Two places in a robot's wrist turn a drive through a right angle at one to one. The same gear serves both. Datum: the point where the axes cross; distances in mm back along this gear's own axis.

- Mate: a straight-toothed bevel gear, 14 teeth, module 2.5, axes at 90°.
- Shaft: 12 diameter, with a 4 × 4 × 10 key centred at 21.
- A face on the shaft at 29 takes the thrust. The mesh must be adjustable there by about ±0.2.
- In one of the two places, whatever lies behind 21 turns inside a 32 mm bore that runs at another speed.
- Up to 10 N m, reversing, at 3,470 rpm, in grease.
- The gear must not creep forward when idle.
- Tooth flanks can't be ground.
- 600 a year.

One to one at a right angle makes this a mitre gear with the mate's 14 teeth of module 2.5, on a pitch circle of 35 mm. The teeth are about 7 mm long on the pitch cone. At 10 N m they carry some 670 N at mid-length and about 150 MPa at the root. The contact pressure on the flanks is about 1,000 MPa, and that calls for case-hardened 16MnCr5.

The blank is turned and the straight gaps are milled toward the apex. After broaching and hardening, the 12 mm bore is ground. Each tooth is cut 0.075 mm thin for backlash, since distortion can't be ground away.

The back face lies at 28.5 mm, which leaves 0.5 mm for a shim picked in steps of 0.1 mm to set the mesh. A 23 mm hub clears the surrounding 32 mm bore by 4.5 mm and leaves 5.5 mm of wall for an M4 set screw, which holds the gear back against its shim.

The model, in build123d:

```python
"""A mitre gear of the wrist. The axes cross at the origin, and the gear lies on -z: 21 back is z = -21."""

import math
from dataclasses import dataclass, replace
from build123d import *

FRONT = (1, 0, 0)
LEFT = (0, 1, 0)
RIGHT = (0, -1, 0)
UP = (0, 0, 1)
LEAD = 0.5  # lead-in chamfer of seats and shafts
SHIM = 0.5  # picked in steps of 0.1: behind the gear it sets the mesh
BACKLASH = 0.075  # off each gear's teeth, so that a mesh takes up 0.2 of runout and centre error
MITRE_ROOT = 1.2  # of the module


def axis_of(way):
    return [abs(round(v)) for v in way].index(1)


def spot(way, level, a=0, b=0):
    place = [a, b]
    place.insert(axis_of(way), level)
    return Vector(*place)


def frame(way, level, a=0, b=0, turn=0):
    """The place of a round piece whose own z points that way."""
    return Plane(spot(way, level, a, b), x_dir=FRONT if axis_of(way) else LEFT, z_dir=way).location * Rot(0, 0, turn)


def polar(radius, angle, about=(0, 0)):
    return about[0] + radius * math.cos(math.radians(angle)), about[1] + radius * math.sin(math.radians(angle))


def disc(d, about=(0, 0)):
    return ((*about, d / 2),)


def steps(z, *lands, inside=False):
    """A turned contour (diameter, z) from z on through lands (diameter, end), with its outer corners chamfered."""
    side, points = -1 if inside else 1, []
    for k, (d, end) in enumerate(lands):
        before, after = (not 0 <= n < len(lands) or side * (d - lands[n][0]) > 3 * LEAD for n in (k - 1, k + 1))
        points += [(d - 2 * side * LEAD, z), (d, z + LEAD)] if before else [(d, z)]
        points += [(d, end - LEAD), (d - 2 * side * LEAD, end)] if after else [(d, end)]
        z = end
    return tuple(points)


def bores(z, *lands):
    return steps(z, *lands, inside=True)


def backward(contour):
    """A turned contour from its other end; an arc's radius stands with the point that it leads to."""
    return [(*a[:2], *b[2:]) for a, b in zip(contour, (*contour[1:], ()))][::-1]


@dataclass(frozen=True)
class Key:
    """DIN 6885 A key on a shaft along z, on its +x side, with its middle at z."""
    shaft: float
    width: float
    height: float
    length: float
    sunk: float
    z: float

    @property
    def floor(self):
        return self.shaft / 2 - self.sunk

    @property
    def roof(self):
        return self.floor + self.height + 0.3

    @property
    def place(self):
        return Plane((self.floor, 0, self.z), x_dir=UP, z_dir=FRONT).location

    def open_seat(self, shift):
        """Its seat, run out through the shaft's rear end, so that the key slides in from there."""
        return replace(self, length=2 * self.length, z=self.z + shift - self.length / 2)


@dataclass(frozen=True)
class Turned:
    outside: tuple
    inside: tuple = ()
    grooves: tuple = ()  # (circlip, z at which its groove begins)


@dataclass(frozen=True)
class Gear:
    """20 degree involute teeth on a turned blank, one tooth on +x; a set screw (size, z) comes in from +y."""
    module: float
    teeth: int
    span: tuple
    blank: Turned
    key: Key = None
    set_screw: tuple = None


def cone_point(along, above):
    """(diameter, z) on a mitre gear whose apex is the origin: along its pitch cone, and above it."""
    return (along + above) * math.sqrt(2), (above - along) / math.sqrt(2)


def mitre(module, teeth, front, hub, inside=(), grooves=(), **more):
    """A straight mitre gear: its hub, then back cone, tip land and face cone up to the flat front."""
    cone = module * teeth / math.sqrt(2)
    (root_d, root_z), (tip_d, tip_z) = cone_point(cone, -1.6 * module), cone_point(cone, module)
    land = tip_d - 0.6
    rim = (hub[-1][0], root_z), (root_d, root_z), (land, tip_z - 0.3), (land, tip_z * land / tip_d), (tip_d * front / tip_z, front)
    return Gear(module, teeth, (root_z, front), Turned((*hub, *rim), inside, grooves), **more)


J6_ROD_D = 12
J6_REAR_KEY = Key(J6_ROD_D, 4, 4, 10, 2.5, 13.5)
J6_FRONT_KEY = replace(J6_REAR_KEY, z=-21)
J6_BEVEL = mitre(2.5, 14, -12.5, steps(-29 + SHIM, (23, -21))[:-1], bores(-29 + SHIM, (J6_ROD_D, -12.5)), key=J6_FRONT_KEY, set_screw=(4, -24.2))


def tangents(outline):
    """The straights of an outline: where the belt leaves each circle and meets the next."""
    straights = []
    for (a0, b0, r0), (a1, b1, r1) in zip(outline, (*outline[1:], outline[0])):
        angle = math.degrees(math.atan2(b1 - b0, a1 - a0) - math.acos((r0 - r1) / math.hypot(a1 - a0, b1 - b0)))
        straights.append((polar(r0, angle, (a0, b0)), polar(r1, angle, (a1, b1))))
    return straights


def drawn(outline):
    """An outline as a face on the xy plane."""
    if len(outline) == 1:
        return Face(Wire.make_circle(outline[0][2], Plane((*outline[0][:2], 0))))
    straights, edges = tangents(outline), []
    for (start, end), (following, _) in zip(straights, (*straights[1:], straights[0])):
        edges.append(Edge.make_line(start, end))
        if math.dist(end, following) > 1e-6:
            edges.append(Edge.make_tangent_arc(end, Vector(end) - Vector(start), following))
    return Face(Wire(edges))


def seen_from(outline, way, place):
    """An outline that lies across way, on the axes of place."""
    own = [(*tuple((place.inverse() * Pos(spot(way, 0, a, b))).position)[:2], r) for a, b, r in outline]
    return own if place.z_axis.direction.dot(Vector((FRONT, RIGHT, UP)[axis_of(way)])) > 0 else own[::-1]


def prism(outline, way, start, end, draft=0, edge=0):
    """An outline extruded along way's axis from one level to another, narrowing by draft, its far edge rounded."""
    place = frame(tuple(math.copysign(v, end - start) for v in way), start)
    face, height = drawn(seen_from(outline, way, place)), (0, 0, abs(end - start))
    body = Solid.extrude_taper(face, height, draft) if draft else Solid.extrude(face, height)
    if edge:
        body = body.fillet(edge, body.faces().sort_by(Axis.Z)[-1].edges())
    return body.move(place)


def remove(*bodies):
    add(list(bodies), mode=Mode.SUBTRACT)


def revolved(points):
    """A body about z through points (diameter, z); a third number makes the way to that point an arc of that radius."""
    with BuildLine(Plane.XZ) as contour:
        for a, b in zip(points, (*points[1:], points[0][:2])):
            if len(b) > 2:
                RadiusArc((a[0] / 2, a[1]), (b[0] / 2, b[1]), -b[2])
            elif math.dist(a[:2], b) > 1e-6:
                Line((a[0] / 2, a[1]), (b[0] / 2, b[1]))
    return Solid.revolve(Face(contour.wire()), 360, Axis.Z)


def tube(outer, inner, z0, z1):
    return revolved([(inner, z0), (outer, z0), (outer, z1), (inner, z1)])


def turn(shape):
    """Adds a turned body with its bore and circlip grooves."""
    first, last = shape.outside[0][1], shape.outside[-1][1]
    inside = [*([] if shape.inside and shape.inside[0][1] == first else [(0, first)]), *shape.inside, *([] if shape.inside and shape.inside[-1][1] == last else [(0, last)])]
    add(revolved([*shape.outside, *backward(inside)]))
    for clip, z in shape.grooves:
        remove(tube(*sorted((clip.groove, 2 * clip.d - clip.groove), reverse=True), z, z + clip.slot))


def keyway(key, z0, z1):
    with Locations((key.roof / 2, 0, (z0 + z1) / 2)):
        Box(key.roof, key.width, abs(z1 - z0), mode=Mode.SUBTRACT)


def set_screw_hole(size, z):
    remove(prism(disc(size, (0, z)), LEFT, 0, 32))


def flank(module, teeth, root, backlash, tip, count=6):
    """One side of the gap between two involute teeth, from root to tip: (radius, angle from the gap's middle)."""
    pitch, pressure = module * teeth / 2, math.radians(20)
    base, low, high = pitch * math.cos(pressure), pitch - root * module, pitch + tip * module

    def angle(radius):
        roll = math.acos(min(base / radius, 1))
        return math.degrees((math.pi * module / 2 + backlash) / (2 * pitch) - math.tan(pressure) + pressure + math.tan(roll) - roll)

    return [(r, angle(r)) for r in (low + (high - low) * k / count for k in range(count + 1))]


def gap_outline(side):
    """The gap whose one flank runs through these points."""
    other = [Vector(p.X, -p.Y, p.Z) for p in side]
    return Wire([Edge.make_spline(side), Edge.make_line(side[-1], other[-1]), Edge.make_spline(other[::-1]), Edge.make_line(other[0], side[0])])


def mitre_flank(gear, count=6):
    """A mitre gear's flank at the heel, for the gap on +x: the involute of its back cone."""
    cone = gear.module * gear.teeth / math.sqrt(2)
    points = []
    for radius, angle in flank(gear.module, gear.teeth * math.sqrt(2), MITRE_ROOT, BACKLASH, 1.1, count):
        d, z = cone_point(cone, radius - cone)
        point = Vector(*polar(d / 2, angle * math.sqrt(2)), z)
        points.append(point * (cone * math.sqrt(2) / (point.X - point.Z)))  # onto the plane that touches the back cone
    return points


def hub_fixings(gear):
    if gear.key:
        keyway(gear.key, gear.blank.outside[0][1], gear.blank.outside[-1][1])
    if gear.set_screw:
        set_screw_hole(*gear.set_screw)


gear = J6_BEVEL

gap = Solid.make_loft([gap_outline([p * size for p in mitre_flank(gear)]) for size in (0.55, 1.05)], ruled=True)
with BuildPart() as wheel:
    turn(gear.blank)
    hub_fixings(gear)
    remove(*[gap.rotate(Axis.Z, 360 * (k + 0.5) / gear.teeth) for k in range(gear.teeth)])

result = wheel.part
```
